- Leads fog from a mist chamber up to a turning outlet in the lid.
- Datum: top of the mist deck; heights in mm.
- Deck: PP, 10 thick, with a 72.2 bore. The joint must be tight for good.
- Below it, three fountains rise in a row, 25 apart, each from a 16 mm opening.
- Lid: underside at 63, bore 76.4 up to 75.5, where a wider recess begins. It is lowered over the part and must seal on it with an O-ring of 2 mm cord, 73 inside.
- Outlet: a 67.6 spigot reaches 18 down from 75.5. It carries an O-ring of 3 mm cord on a 63 groove and is turned and pulled out by hand.
- Weak hypochlorous acid.
- One per robot, 120 a year.

The three fountains need 50 + 16 = 66 mm, and the outlet's spigot is 67.6 mm, so the bore is 68 mm. It squeezes the outlet's 3 mm cord to 2.5 mm, which seals and still turns by hand.

Polypropylene resists the acid and can be spin-welded to the deck, as both are the same plastic. A round part that spins in its joint is best turned, here from thick tube. An 8 mm long spigot of 72 mm enters the deck, and the shoulder above it sets the height.

The outside is 76 mm, 0.4 mm under the lid's bore. A groove 2.65 mm wide and 73 mm across lies at 69 mm, inside the lid's thickness. It squeezes the 2 mm cord to 1.7 mm and leaves 2.5 mm of wall behind it. The top ends at 75 mm, just below the recess, and a 1 mm chamfer in the mouth leads the outlet's O-ring in.

The model, in OpenSCAD:

```openscad
// Riser. Its O-ring seals it in the lid; its mouth leads the outlet's O-ring in.

$fn = 192;

EDGE = 0.5;  // lead-in chamfer
TRAY_FLOOR = 9;
UNIT_RIM = 519;
LID_T = 15;
LID_SPIGOT = 8;
LID_Z = UNIT_RIM - LID_SPIGOT;
TANK = [236, 196, 310];
TANK_TOP = TRAY_FLOOR + TANK[2];
PAD = [44, 66, 10];  // foam pad between the water tank and the mist chamber over it
PAD_SQUEEZE = 3;  // and its squeeze
CHAMBER = [154, 176, 110];
CHAMBER_Z = TANK_TOP + PAD[2] - PAD_SQUEEZE;
GASKET_T = 3;  // sponge gasket between the mist chamber and the deck
GASKET_SQUEEZE = 1;  // and its squeeze
MIST_DECK = [230, 244, 10];
MIST_DECK_Z = CHAMBER_Z + CHAMBER[2] + GASKET_T - GASKET_SQUEEZE;
MIST_DECK_TOP = MIST_DECK_Z + MIST_DECK[2];
RISER_D = 76;
RISER_BORE = 68;
RISER_SPIGOT = 72;
RISER_MOUTH = 1;
RISER_RING = [73, 2];
OUTLET_SUNK = 2.5;
LID_TOP = LID_Z + LID_T;

// A body of revolution about z from [diameter, z] points.
module turned_body(outline) {
    rotate_extrude()
        polygon([for (p = outline) [p[0] / 2, p[1]]]);
}

RISER_L = LID_TOP - OUTLET_SUNK - 0.5 - MIST_DECK_TOP;
RISER_FOOT = 8;
RISER_RING_Z = LID_Z + 6 - MIST_DECK_TOP;
RING_GROOVE = 2.65;  // wide, for a 2 mm cord

root = RISER_RING[0];
low = RISER_RING_Z - RING_GROOVE / 2;
high = RISER_RING_Z + RING_GROOVE / 2;

module riser() {
    turned_body([
        [RISER_BORE, -RISER_FOOT],
        [RISER_SPIGOT - 2 * EDGE, -RISER_FOOT],
        [RISER_SPIGOT, EDGE - RISER_FOOT],
        [RISER_SPIGOT, 0],
        [RISER_D, 0],
        [RISER_D, low],
        [root, low],
        [root, high],
        [RISER_D, high],
        [RISER_D, RISER_L - EDGE],
        [RISER_D - 2 * EDGE, RISER_L],
        [RISER_BORE + 2 * RISER_MOUTH, RISER_L],
        [RISER_BORE, RISER_L - RISER_MOUTH]
    ]);
}

riser();
```
